- One of two legs that hold a 67 g toy parrot, with its motor inside, on a perch. Both legs are the same piece.
- Datum: the perch's flat top, under the leg's axis.
- Below: a socket 5.3 mm across by 9.5 mm fore and aft, 8 mm deep and open at the bottom.
- Above: the hip's socket, 4.7 by 8.5 mm, its mouth 22.5 mm up and 7 mm deep. Corners of both are rounded to 1.2 mm.
- Through one leg's sockets run the motor's two wires, 0.9 mm each. They are already attached to the bird when the leg goes on, and must not be pinched.
- The bird leans forward, rocks as it moves, and is shaken in a parcel. Seen from the front, its legs should look thin.
- 120,000 a year.

Thin from the front but strong against rocking gives the section: 4.6 mm across and 8.4 mm fore and aft at the hip. Turned that way it resists fore-and-aft bending 8.4/4.6 = 1.8 times as well as sideways.

The leg is an ABS moulding with a tapered tenon at each end, to be glued. Rectangular tenons also fix the way the foot points. The shank widens to 5.8 by 10.6 mm at the sole. The toes reach out past the socket's mouth, rest on the perch and set the leg's depth.

The wires are in place before the leg, so a closed hole is no use. An open groove 2 mm wide runs down one side from top to bottom, and takes both wires next to each other as the leg slides in over them.

Three toes point forward, up to 17 mm long, and one back. They rise up the shank and make a thick lump where they meet, so a tapered pocket runs from the lower tenon's end 10 mm up into the foot to keep it from sinking.

The model, in build123d:

```python
"""Parrot leg."""

import math
from build123d import *

DRAFT = 0.7
LEAST_DRAFT = 0.55
STUMP_Z = 77
PARROT_AT = (0, -3, 100)
HIP_AT = (-2, -0.5)
LEG_HIP, LEG_SOLE, LEG_PEG, LEG_CORNER, LEG_SOCKET, LEG_PEG_L = (4.6, 8.4), (5.8, 10.6), (5.2, 9.4), 1.2, 7, 8
LEAD_GROOVE_AT = (0.7, 1.4)
LEAD_GROOVE_W = 2
FOOT_CORE_AT, FOOT_CORE_H = (0, -2.1), 10


def tan(degrees):
    return math.tan(math.radians(degrees))


def boss(at, root, tip, d, draft=DRAFT):
    """A round post or core pin along z, d across at its tip and wider at its root."""
    plane, length = Plane((*at, root), x_dir=(0.6, 0.8, 0), z_dir=(0, 0, tip - root)), abs(tip - root)
    return Solid.make_cone(d / 2 + length * tan(draft), d / 2, length, plane) if draft else Solid.make_cylinder(d / 2, length, plane)


def pad(at, root, tip, size, draft=DRAFT):
    """A rib or pocket along z, of that size at its tip and wider at its root."""
    def ring(z, more):
        return Wire.make_polygon([(at[0] + i * (size[0] / 2 + more), at[1] + j * (size[1] / 2 + more), z) for i, j in ((-1, -1), (1, -1), (1, 1), (-1, 1))])
    return Solid.make_loft([ring(root, abs(tip - root) * tan(draft)), ring(tip, 0)], ruled=True)


def shank(rings, corner):
    """A post along z through rounded rectangles, each given as its z and its size."""
    return Solid.make_loft([Pos(0, 0, z) * Wire.make_rect(*size).fillet_2d(corner, Wire.make_rect(*size).vertices()) for z, size in rings], ruled=True)


def grown(size, more):
    return [side + more for side in size]


def toe(length, width, height, turn):
    """A toe that falls from the ankle to the ground, pointing along -y before it is turned."""
    rings = []
    for rise, reach, fat in ((0, 1, 1), (0.17, 0.92, 0.92), (0.42, 0.68, 0.78), (0.72, 0.35, 0.58), (1, 0.07, 0.25)):
        back = 0.9 * fat
        half = (length * reach + back) / 2
        rings.append(Wire([Edge.make_ellipse(half, width * fat / 2, Plane((0, back - half, height * rise), x_dir=(0, 1, 0), z_dir=(0, 0, 1)))]))
    return Rot(0, 0, turn) * Solid.make_loft(rings)


LEG_L = PARROT_AT[2] + HIP_AT[1] - STUMP_Z

taper = lambda size, length: grown(size, -2 * length * tan(LEAST_DRAFT))
top, x, y = LEG_L + LEG_SOCKET - 0.1, *LEAD_GROOVE_AT
with BuildPart() as leg:
    add(shank([(0, LEG_SOLE), (LEG_L, LEG_HIP), (top - 0.3, taper(LEG_HIP, LEG_SOCKET)), (top, grown(LEG_HIP, -0.7))], LEG_CORNER))
    for shape in [toe(length, 3.8, 20, turn) for length, turn in ((15, -32), (17, 0), (15, 32))] + [toe(8.8, 3.2, 15, 180)]:
        add(shape)
    add(shank([(0, LEG_PEG), (0.4 - LEG_PEG_L, taper(LEG_PEG, LEG_PEG_L)), (-LEG_PEG_L, grown(LEG_PEG, -0.9))], LEG_CORNER))
    # The groove for the motor's lead, and a pocket that cores the foot
    add([pad((x + 3, y), end, 0, (6, LEAD_GROOVE_W), LEAST_DRAFT) for end in (top + 1, -LEG_PEG_L - 1)] + [boss(FOOT_CORE_AT, -LEG_PEG_L - 1, FOOT_CORE_H, 1.9, 1)], mode=Mode.SUBTRACT)

result = leg.part
```
